Four fixed pivots run through the chassis of a small walking robot, which makes 1,600 a year. Each passes through two plates, 26 mm over their outer faces, and carries three swinging rockers on tubes, one between the plates and one outside each. The outer faces of the outermost two lie 38.6 mm apart. Beyond each, with 0.1 mm of play, a 3 mm length of soft tube is pushed on the pivot to retain it. When a child holds a leg and the motor stalls, a rocker pulls sideways with about 24 N, at most 7.9 mm outside its plate. The pivot must spring back from that. It is slid in last through all the holes, which will be bored to suit it.

The overhang decides the diameter: 24 N x 7.9 mm = 190 N mm. A 1.2 mm wire has a section modulus of 0.17 mm³ and bears 1,120 MPa. At 1.0 mm it would bear 1,930 MPa, more than the 1,900 MPa strength of the wire that I can buy. So it is 1.2 mm spring-hard 301 stainless, which also stays clean indoors without plating.

The length adds up from the middle: 38.6 mm over the rockers, 3.1 mm at each end for play and retainer, and 1.1 mm that stands proud, 47 mm in all. The proud end shows that the retainer is fully on.

The wire is straightened, cut and pointed at both ends with a 0.4 mm chamfer. The point leads the pin through the row of holes, and then opens the tight bore of the soft tube. There is no head or groove, so it can be drawn out again.

The part in CadQuery (millimetres):

```python
"""Pin."""

import cadquery as cq

SHEET = 1
PIN_D = 1.2
PIN_PROUD = 1.1
PIN_POINT = 0.4
RETAINER = 3
WASHER_T = 0.3
END_PLAY = 0.1
LAYER = SHEET + WASHER_T + END_PLAY
PLATE_GAP = 24
DEPTH = PLATE_GAP + 2 * SHEET
ARM_GAP = 4.6
PIN_END = END_PLAY + RETAINER + PIN_PROUD
PIN_L = DEPTH + 2 * (ARM_GAP + SHEET + PIN_END) + LAYER

result = (
    cq.Workplane("XY")
    .circle(PIN_D / 2)
    .extrude(PIN_L)
    .edges("%CIRCLE")
    .chamfer(PIN_POINT)
)
```
